Design the arm that carries one road wheel of a tracked robot. It is a two-legged lever: the wheel pushes one leg up, and a spring holds the other back.

Datum is the pivot, with the arm hanging at rest. A steel hub of 8.03 mm diameter and 6 mm bore presses in there, with 5 mm of seat length. The wheel's M5 axle lies 21.6 mm below and 10.5 mm behind. An M3 screw, 16 mm straight above, carries the spring on one side and a stop pin with a 7 mm collar on the other.

The arm swings 37 degrees. The wheel's middle is 22.35 mm outboard of the arm's inner face and can carry 72 N. The track passes 11 mm below the axle, and the arm must stay above it. The same arm should serve both sides of the robot. Yearly need: 6,000.

All three joints lie in one plane, so a flat plate does the job, and turned over it fits the other side. I laser-cut it from 3 mm S355, then ream the hub's seat and drill the crank in a jig, because a laser-cut hole is too rough for a press fit.

The hub's hole is 8.015 mm, which gives 0.015 mm of grip. The axle's is 5.5 and the crank's 3.1, close on its screw because that screw also locates the stop. The eyes have radii of 8, 5 and 3.5 mm; the last matches the stop's collar, and the axle's keeps 6 mm above the track. The legs are 8 and 6 mm wide, with 3 mm fillets where they meet the eyes.

The weakest section is across the hub's hole, with 4 mm left each side: bending gives 72 x 20.9 / (8 x 3² / 6) = 125 MPa. The press fit adds hoop tension to that ring. Lamé's factors are (16² + 8²) / (16² - 8²) = 1.67 for the ring and (8² + 6²) / (8² - 6²) = 3.57 for the hub, so the fit presses with 0.015 x 205,000 / (8 x (1.67 + 3.57)) = 73 MPa, and the ring gets 1.67 x 73 = 122 at the hole. Together that is 247, against 355. The hub gets 4.57 x 73 = 334 at its bore, which its drawn free-cutting steel bears. An eye of 6 mm radius with a hole of 8.00 mm, for twice the grip, would be too thin: bending of 250 and hoop tension of 324 make 574 in the ring, and the hub's bore would get 571. The axle's hole leaves 4.5 mm in all and has no press fit; bending there is 72 x 20.9 / (4.5 x 3² / 6) = 223. I still want a pressed sample load-tested, for its grip too. Zinc plate, blackened, protects it. A coat of 0.005 mm would narrow the hub's hole by 0.01, so I ream the seat after plating.

The model, in build123d:

```python
"""Swing arm."""

import math
from functools import cache
from build123d import *

CLEAR = {3: 3.4, 4: 4.5, 5: 5.5, 6: 6.6}  # clearance holes
BEARING_608 = (8, 22, 7, 12.5)  # bore, outside, width, inner ring
KNUCKLE_R = 1.7
TREAD = 2.6  # from the pin to the ground
PIVOT_Z = 37
ARM_T = 3
ARM_L = 24  # pivot to axle
CRANK_L = 16  # pivot to spring
ARM_EYES = (8, 5, 3.5)  # radii at pivot, axle and spring
ARM_WAIST = (8, 6)  # width of the leg and of the crank
CRANK_HOLE = 3.1
ARM_HUB_D = 8.015  # reamed after plating; the hub is 8.03
WHEEL_R = BEARING_608[1] / 2
RUN_PLAY = 0.1  # between a wheel and the links
WHEEL_Z = TREAD + KNUCKLE_R + RUN_PLAY + WHEEL_R
ARM_TRAIL = math.degrees(math.acos((PIVOT_Z - WHEEL_Z) / ARM_L))


def turned(point, degrees, about=(0, 0)):
    c, s = math.cos(math.radians(degrees)), math.sin(math.radians(degrees))
    return about[0] + c * point[0] - s * point[1], about[1] + s * point[0] + c * point[1]


def cut_holes(holes):
    for u, v, d in holes:
        with Locations((u, v)):
            Circle(d / 2, mode=Mode.SUBTRACT)


ARM_AXLE = turned((0, -ARM_L), ARM_TRAIL)
ARM_CRANK = (0, CRANK_L)


@cache
def arm_outline():
    with BuildSketch() as outline:
        for end, width in zip((ARM_AXLE, ARM_CRANK), ARM_WAIST):
            SlotCenterPoint((end[0] / 2, end[1] / 2), end, width)
        for at, r in zip(((0, 0), ARM_AXLE, ARM_CRANK), ARM_EYES):
            with Locations(at):
                Circle(r)
        fillet([v for v in outline.vertices() if len([e for e in outline.edges() if e.geom_type == GeomType.LINE and e.distance_to(v) < 0.01])], ARM_T)
    return outline.sketch


with BuildPart() as arm:
    with BuildSketch():
        add(arm_outline())
        cut_holes([(0, 0, ARM_HUB_D), (*ARM_AXLE, CLEAR[5]), (*ARM_CRANK, CRANK_HOLE)])
    extrude(amount=ARM_T)

result = arm.part
```
